The middle shaft of an actuator's spur train receives the motor's torque through one wheel and passes it to the worm's wheel. A third wheel, on the hand drive, can drive the shaft instead. Heights are from the flange face of the housing's bush.

- Bushes: bore 8 mm, from -8 to 0 in the housing and from 26.2 to 34.2 in the cover; both have 16 mm flanges facing inwards.
- Input: a pressed-on wheel, 8 mm wide at 8.9 to 16.9, its hole 12 mm with two flats 5 mm from the axis.
- Worm and hand drive: two 55-tooth wheels, module 1, 20°, on opposite sides with axes 40 mm away, at 17.9 to 25.9.
- A passing gear comes within 5 mm of the axis between 0.9 and 7.9.
- 3.9 Nm at 440 rpm, both directions, in grease.
- Yearly number: 2,000.

The passing gear decides the shape of the lower end. I neck the shaft to 9 mm there, which leaves 0.5 mm of clearance. The neck carries no torque, since that goes straight from the input wheel to the teeth above it.

The 40 mm centres call for 25 teeth, which I cut into the shaft itself. They are 9 mm wide, 1 mm more than the wheels they drive, and carry 3.9/0.0125 = 312 N. Next to them is the input wheel's seat, 12.04 mm with two flats: the round part grips and the flats drive. The teeth's end face is the shoulder the wheel is pressed against.

The journals are 7.95 mm. The neck's shoulder and the outer face of the teeth each stop 0.3 mm short of a bush flange, so the shaft locates itself without clips.

It is turned from 42CrMo4. The teeth are hobbed, running out over the smaller seat, and hardened.

The part in CadQuery (millimetres):

```python
"""Layshaft. The flange face of the housing's bush, from which the brief's heights count, is at z = 53.4."""

from math import acos, cos, degrees, pi, radians, sin, tan
import cadquery as cq


def polar(r, angle):
    return r * cos(radians(angle)), r * sin(radians(angle))


def land(d, z0, z1, start=0, end=0):
    """A length of one diameter in a turned outline, with chamfers (negative in a bore)."""
    return [(d - 2 * start, z0)] * bool(start) + [(d, z0 + abs(start)), (d, z1 - abs(end))] + [(d - 2 * end, z1)] * bool(end)


PRESS = 0.04
RUN = 0.05
PLAY = 0.3  # gap to the bush flange at each end of the shaft
GEAR_WALL = 46
GEAR_FLOOR = 52
MODULE = 1
PINION_TEETH = 25
BACKLASH = 0.08
GEAR_BUSH_BORE = 8
GEAR_BUSH_FLANGE_T = 2
SEAT_D = 12
SEAT_FLATS = (5, -5)
PLANE_A = GEAR_FLOOR + GEAR_BUSH_FLANGE_T + PLAY
WHEEL_W = 8
PINION_W = 9
LAY_SINK = 0.6  # the housing's bush is sunk by this, so that the passing gear clears its flange
PLANE_B = PLANE_A + WHEEL_W
GEAR_END = PLANE_B + WHEEL_W + PINION_W
PINION_TIP = MODULE * (PINION_TEETH + 2)
LAYSHAFT = (land(GEAR_BUSH_BORE - RUN, GEAR_WALL, PLANE_A - LAY_SINK, 0.5) + land(9, PLANE_A - LAY_SINK, PLANE_B)
            + land(SEAT_D + PRESS, PLANE_B, PLANE_B + WHEEL_W, 0.4)
            + land(PINION_TIP, PLANE_B + WHEEL_W, GEAR_END) + land(GEAR_BUSH_BORE - RUN, GEAR_END, GEAR_END + 7.5, 0, 0.5))


def level(z):
    return cq.Workplane("XY", origin=(0, 0, z))


def turned(outside):
    """A round solid from its outside, as (diameter, z) from the bottom up."""
    points = [(0, outside[0][1]), *[(d / 2, z) for d, z in outside], (0, outside[-1][1])]
    return cq.Workplane("XZ").polyline(points).close().revolve(360, (0, 0, 0), (0, 1, 0))


def teeth(plane, module, count, backlash):
    """Involute teeth of 20 degrees, one of them on +X."""
    pitch_r, pressure = module * count / 2, radians(20)
    flank = []
    for r in (pitch_r - 1.25 * module, pitch_r, pitch_r + module):
        roll = acos(min(pitch_r * cos(pressure) / r, 1))
        flank.append((r, degrees((pi * module / 2 - backlash) / (2 * pitch_r) + tan(pressure) - pressure - tan(roll) + roll)))
    (root, foot), (middle, half), (tip, top) = flank
    pitch = 360 / count
    outline = plane.moveTo(*polar(root, -foot))
    for k in range(count):
        a = k * pitch
        outline = (
            outline
            .threePointArc(polar(middle, a - half), polar(tip, a - top))
            .threePointArc(polar(tip, a), polar(tip, a + top))
            .threePointArc(polar(middle, a + half), polar(root, a + foot))
            .threePointArc(polar(root, a + pitch / 2), polar(root, a + pitch - foot))
        )
    return outline.close()


seat = PLANE_B
pinion = PLANE_B + WHEEL_W

flats = (
    level(seat)
    .pushPoints([(x + (3 if x > 0 else -3), 0) for x in SEAT_FLATS])
    .rect(6, 14)
    .extrude(pinion - seat)
)

result = (
    turned([(min(d, 21), z) for d, z in LAYSHAFT])
    .union(teeth(level(pinion), MODULE, PINION_TEETH, BACKLASH).extrude(PINION_W))
    .cut(flats)
)
```
